On the robot's base and turntable, cable bundles 30 to 31 mm thick have to be tied down at three places, and I want the same small holder at each.

Take as datum the point below the middle of the tie, in the plane of the casting's face; at one place that face ends 20 mm short of it, on the side of the threads. The bundle runs straight over the datum, with its underside 18 mm above the face. Two M6 threads, at least 12 mm deep, lie under the bundle's line, 48 and 64 mm to one side of the datum. A cable tie must go round bundle and holder together, and be cut and renewed without loosening any screw. The bundle may tug with 50 N in any direction. Edges must not chafe the cables. Water may drip on two of the places. That makes 3,000 a year.

A strip of 2 mm sheet with two opposite bends makes a step: a foot on the casting, a riser, and a tongue with its top at 18 mm. The tongue carries the bundle. Under it 16 mm stays open, so a tie can be threaded round and cut off with the screws left alone.

The tongue runs on 18 mm past the datum. With plain edges, only friction would keep the tie from slipping off its end when the bundle tugs lengthwise, so both edges of the tongue have a notch at the datum, 10 mm wide and 3 mm deep, for the tie to lie in. Two screws 16 mm apart stop the holder from turning when the bundle tugs sideways.

The strip is 24 mm wide. A 50 N pull upward bends the foot beside the nearer screw's head, 43 mm from the load: 50 × 43 / 16 mm³ = 134 MPa, which mild steel bears.

Laser cutting and two bends need no tool of their own, which suits 3,000 a year. Tumbling takes the burrs off the edges that touch the cables, and zinc plating keeps rust away.

CAD program (CadQuery, mm):

```python
"""Tie bracket."""

import cadquery as cq

CLEARANCE = {3: 3.4, 4: 4.5, 5: 5.5, 6: 6.6, 8: 9, 10: 11, 12: 13.5, 14: 15.5, 20: 22}
TIE_SCREWS, TIE_RISE, TIE_WIDTH, TIE_SHEET, TIE_X = [(-64, 0), (-48, 0)], 18, 24, 2, (-74, -30, 18)
TIE_NOTCH = (10, 3)  # width and depth, in both edges of the tongue; keeps the tie from slipping along it

(heel, step, tip), t = TIE_X, TIE_SHEET

bracket = (
    cq.Workplane("XZ")
    .moveTo(heel, 0)
    .lineTo(step - t, 0)
    .tangentArcPoint((step + t, 2 * t), relative=False)
    .lineTo(step + t, TIE_RISE - 2 * t)
    .tangentArcPoint((step + 2 * t, TIE_RISE - t), relative=False)
    .lineTo(tip, TIE_RISE - t)
    .lineTo(tip, TIE_RISE)
    .lineTo(step + 2 * t, TIE_RISE)
    .tangentArcPoint((step, TIE_RISE - 2 * t), relative=False)
    .lineTo(step, 2 * t)
    .tangentArcPoint((step - t, t), relative=False)
    .lineTo(heel, t)
    .close()
    .extrude(TIE_WIDTH / 2, both=True)
)

bracket = (
    bracket.copyWorkplane(cq.Workplane("XY", origin=(0, 0, TIE_RISE)))
    .pushPoints([(0, -TIE_WIDTH / 2), (0, TIE_WIDTH / 2)])
    .rect(TIE_NOTCH[0], 2 * TIE_NOTCH[1])
    .cutBlind(-1.5 * t)
    .pushPoints(TIE_SCREWS)
    .hole(CLEARANCE[6])
)

result = bracket
```
